The output gear of a servo turns the user's horn through 90 degrees each way at up to 1.96 N m, with up to 147 N sideways on the horn. Heights are from its underside: a 6 x 10 x 2.5 mm bearing on a fixed post enters from below to height 2.5, a second starts at 7.3 with its 6 mm bore on the shaft, a seated O-ring of 5.75 mm bore follows at about 10, and the horn needs a 25-tooth, 5.9 mm spline up to 15.1 with an M3 screw. A 10-tooth pinion (module 0.6, shift +0.45) drives it 2.6:1 at 11.2 mm centres from height 1.2 to 5.0, under a 15.05 mm wheel; a sensor shaft brings a 2 mm thick tang to height 4.7 and must follow without play; fixed stop posts stand beyond 5.35 mm radius above height 5.1; and the case wall is 8.75 mm from the axis. Yearly need: 100,000.

Gear, shaft and spline are one piece of brass C360, turned from both ends, so no joint carries the 1.96 N m. The ratio asks for 26 teeth. At module 0.6 they measure 17.06 mm over the tips and clear the wall by 0.2 mm.

The lower bearing's outer ring is pressed into a recess under the teeth. Above it a slot of 1.97 mm grips the 2 mm tang. The journal is 5.98 mm, and its shoulder leaves 0.2 mm of end play.

A flat lug, 2 mm wide and 7.2 mm in reach, meets the stop posts. The neck beside it is 6.7 mm, which clears the wheel above.

A groove of 5.25 mm under the spline gives the broach's chips room. It is the thinnest section: 1960 / 25.4 = 77 MPa in torsion. A 20-degree lead-in then opens the O-ring onto the journal.

The tooth roots are the weak point and may yield locally at peak torque.

The model, in FreeCAD:

```python
"""Output gear, modelled from its underside up.

OUTPUT_Z, UPPER_BEARING_Z and SPLINE_TOP are heights in the servo, where the gear's underside lies at OUTPUT_Z.
"""

import math
import FreeCAD as App
import Part
from FreeCAD import Vector


class Gear:
    def __init__(self, teeth, module, shift, backlash, topping=0.0):
        self.teeth = teeth
        self.module = module
        self.shift = shift
        self.backlash = backlash  # what its teeth are thinned by
        self.topping = topping  # what its tips are turned down by

    @property
    def tip_d(self):
        return self.module * (self.teeth + 2 + 2 * self.shift) - self.topping

    @property
    def root_d(self):
        return self.module * (self.teeth - 2.5 + 2 * self.shift)


PRESSURE_ANGLE = 20
OUTPUT_WHEEL = Gear(26, 0.6, 0.3, 0, 0.1)
TOOTH_BREAK = 0.1
LEAD_IN = 0.3
END_PLAY = 0.2
SPLINE_TEETH, SPLINE_D, SPLINE_L, SPLINE_TOP, SPLINE_CHAMFER = 25, 5.9, 4.0, 44.3, 0.5  # 25T standard servo spline
SPLINE_ROOT_D, SPLINE_CREST, SPLINE_FLOOR = 5.3, 0.1, 0.05  # straight V flanks, with a land at the tip and at the root
SPLINE_RELIEF = (5.25, 0.5)  # diameter and width of the broach's chip room
HORN_THREAD, HORN_PITCH, HORN_THREAD_L, HORN_DRILL_L, HORN_MOUTH_D = 3.0, 0.5, 5.5, 7.0, 3.6  # M3 horn screw
BEARING_W = 2.5
OUTER_RING_BORE = 8.8
JOURNAL_D, SHAFT_D, NECK_D, UPPER_BEARING_Z = 5.98, 6.5, 6.7, 36.5
OUTPUT_Z, OUTPUT_HUB_D, OUTPUT_HUB_H, OUTPUT_W = 29.2, 12.0, 0.75, 3.95
RING_LEAD_L, RING_LEAD_ANGLE = 0.35, 20  # the journal's lead-in for the shaft ring, ISO 3601-2
BEARING_SEAT_D = 9.99
BEARING_RELIEF = 0.2
SLOT_W, SLOT_L, SLOT_DEPTH = 1.97, 4.4, 2.4  # tight on the potentiometer's tang, so that no motion is lost
LUG_R, LUG_W, LUG_H, LUG_ROOT_R = 7.2, 2.0, 2.05, 2.5  # the stop, flat so that it does not crush its posts
OUTPUT_FACE = OUTPUT_HUB_H + OUTPUT_W
LUG_TOP = OUTPUT_FACE + LUG_H
OUTPUT_SHOULDER = UPPER_BEARING_Z - END_PLAY - OUTPUT_Z
OUTPUT_L = SPLINE_TOP - OUTPUT_Z
SPLINE_FOOT = OUTPUT_L - SPLINE_L
JOURNAL_TOP = SPLINE_FOOT - SPLINE_RELIEF[1]
DRILL_POINT = 140
FIT = 0.05
ROOM = 0.2


def lean(height, angle):
    return height * math.tan(math.radians(angle))


def polar(radius, angle):
    return Vector(radius * math.cos(math.radians(angle)), radius * math.sin(math.radians(angle)), 0)


def line(start, end):
    return Part.LineSegment(start, end).toShape()


def arc(start, middle, end):
    return Part.Arc(start, middle, end).toShape()


def polygon(points):
    return Part.Face(Part.makePolygon(points + [points[0]]))


def prism(plan, z, height):
    """A plan drawn at z = 0, raised to z and extruded upwards."""
    return plan.translated(Vector(0, 0, z)).extrude(Vector(0, 0, height))


def tooth_plan(gear, tip_d):
    """Involute teeth, each flank an arc, one tooth on +x."""
    alpha, pitch_d, step = math.radians(PRESSURE_ANGLE), gear.module * gear.teeth, 360 / gear.teeth
    root, tip, base = gear.root_d / 2, tip_d / 2, pitch_d * math.cos(alpha) / 2
    thickness = gear.module * (math.pi / 2 + 2 * gear.shift * math.tan(alpha)) - gear.backlash
    foot = max(root, base)

    def flank(radius, side, turn):
        roll = math.acos(min(base / radius, 1))
        half = thickness / pitch_d + math.tan(alpha) - alpha - math.tan(roll) + roll
        return polar(radius, turn + side * math.degrees(half))

    edges = []
    for k in range(gear.teeth):
        turn = k * step
        if foot > root:
            edges.append(line(flank(root, -1, turn), flank(foot, -1, turn)))
        edges.append(arc(flank(foot, -1, turn), flank((foot + tip) / 2, -1, turn), flank(tip, -1, turn)))
        edges.append(arc(flank(tip, -1, turn), polar(tip, turn), flank(tip, 1, turn)))
        edges.append(arc(flank(tip, 1, turn), flank((foot + tip) / 2, 1, turn), flank(foot, 1, turn)))
        if foot > root:
            edges.append(line(flank(foot, 1, turn), flank(root, 1, turn)))
        edges.append(arc(flank(root, 1, turn), polar(root, turn + step / 2), flank(root, -1, turn + step)))
    return Part.Face(Part.Wire(edges))


def spline_corners():
    """The spline's outline, four corners to a tooth, from the root before the first."""
    pitch, tip, root = 360 / SPLINE_TEETH, SPLINE_D / 2, SPLINE_ROOT_D / 2
    crest, foot = math.degrees(SPLINE_CREST / SPLINE_D), pitch / 2 - math.degrees(SPLINE_FLOOR / SPLINE_ROOT_D)
    tooth = ((root, -foot), (tip, -crest), (tip, crest), (root, foot))
    return [polar(radius, k * pitch + angle) for k in range(SPLINE_TEETH) for radius, angle in tooth]


def half_section(points):
    """The half section of a round piece, from (diameter, z) corners."""
    return polygon([Vector(d / 2, 0, z) for d, z in points])


def rim(d, z0, z1, below=TOOTH_BREAK, above=TOOTH_BREAK):
    """The corners of a turned diameter, with a chamfer at each end."""
    lower = [(d - 2 * below, z0), (d, z0 + below)] if below else [(d, z0)]
    return lower + ([(d, z1 - above), (d - 2 * above, z1)] if above else [(d, z1)])


def drill_point(d):
    return d / 2 / math.tan(math.radians(DRILL_POINT / 2))


RING_LEAD = [(JOURNAL_D, JOURNAL_TOP - RING_LEAD_L), (JOURNAL_D - 2 * lean(RING_LEAD_L, RING_LEAD_ANGLE), JOURNAL_TOP)]
# The spline's end is left at the shaft's diameter, with its chamfer carried on outwards, until the teeth are cut
OUTPUT_BLANK = (rim(OUTPUT_HUB_D, 0, OUTPUT_HUB_H, TOOTH_BREAK, 0) + rim(OUTPUT_WHEEL.tip_d, OUTPUT_HUB_H, OUTPUT_FACE)
                + rim(2 * LUG_R, OUTPUT_FACE, LUG_TOP, 0) + rim(SHAFT_D, LUG_TOP, OUTPUT_SHOULDER, 0, 0)
                + [(JOURNAL_D, OUTPUT_SHOULDER)] + RING_LEAD + rim(SPLINE_RELIEF[0], JOURNAL_TOP, SPLINE_FOOT, 0, 0)
                + rim(SHAFT_D, SPLINE_FOOT, OUTPUT_L, 0, SPLINE_CHAMFER + (SHAFT_D - SPLINE_D) / 2))
OUTPUT_RECESS = [(BEARING_SEAT_D + 2 * LEAD_IN, 0), (BEARING_SEAT_D, LEAD_IN), (BEARING_SEAT_D, BEARING_W),
                 (OUTER_RING_BORE, BEARING_W), (OUTER_RING_BORE, BEARING_W + BEARING_RELIEF)]


def lug_plan():
    """The shaft's neck with the lug, which points to -x at mid travel; drawn overlong, it ends with the collar at LUG_R, inside the tooth roots."""
    neck, y = NECK_D / 2, LUG_W / 2 + LUG_ROOT_R
    center = Vector(-math.sqrt((neck + LUG_ROOT_R) ** 2 - y ** 2), y, 0)
    turn = math.degrees(math.atan2(-center.y, -center.x))
    upper = [Vector(-OUTPUT_HUB_D, LUG_W / 2, 0)]
    upper += [center + polar(LUG_ROOT_R, angle) for angle in (-90, (turn - 90) / 2, turn)]
    lower = [Vector(p.x, -p.y, 0) for p in upper]
    return Part.Face(Part.Wire([
        line(upper[0], upper[1]),
        arc(upper[1], upper[2], upper[3]),
        arc(upper[3], Vector(neck, 0, 0), lower[3]),
        arc(lower[3], lower[2], lower[1]),
        line(lower[1], lower[0]),
        line(lower[0], upper[0]),
    ]))


def slot_plan():
    x, r = (SLOT_L - SLOT_W) / 2, SLOT_W / 2
    return Part.Face(Part.Wire([
        line(Vector(-x, -r, 0), Vector(x, -r, 0)),
        arc(Vector(x, -r, 0), Vector(x + r, 0, 0), Vector(x, r, 0)),
        line(Vector(x, r, 0), Vector(-x, r, 0)),
        arc(Vector(-x, r, 0), Vector(-x - r, 0, 0), Vector(-x, -r, 0)),
    ]))


floor, tap_d = OUTPUT_RECESS[-1][1], HORN_THREAD - HORN_PITCH
horn_hole = [(HORN_MOUTH_D, OUTPUT_L), (HORN_THREAD, OUTPUT_L - (HORN_MOUTH_D - HORN_THREAD) / 2),
             (HORN_THREAD, OUTPUT_L - HORN_THREAD_L), (tap_d, OUTPUT_L - HORN_THREAD_L),
             (tap_d, OUTPUT_L - HORN_DRILL_L), (0, OUTPUT_L - HORN_DRILL_L - drill_point(tap_d))]
section = half_section([*OUTPUT_BLANK, *horn_hole, (0, floor), *OUTPUT_RECESS[::-1]])
gear = section.revolve(Vector(0, 0, 0), Vector(0, 0, 1), 360)
gear = gear.common(prism(tooth_plan(OUTPUT_WHEEL, OUTPUT_WHEEL.tip_d + ROOM / 10), 0, OUTPUT_L))

# The spline, cut from the chip room up
spline_z, spline_h = SPLINE_FOOT - ROOM, SPLINE_L + ROOM
broach = Part.makeCylinder(SHAFT_D / 2 + ROOM, spline_h, Vector(0, 0, spline_z))
gear = gear.cut(broach.cut(prism(polygon(spline_corners()), spline_z, spline_h)))

gear = gear.cut(prism(slot_plan(), floor, SLOT_DEPTH))

# The collar is cut away but for the stop lug
collar = Part.makeCylinder(LUG_R + FIT, LUG_H, Vector(0, 0, OUTPUT_FACE))
gear = gear.cut(collar.cut(prism(lug_plan(), OUTPUT_FACE, LUG_H)))

result = gear.removeSplitter()
Part.show(result)
```
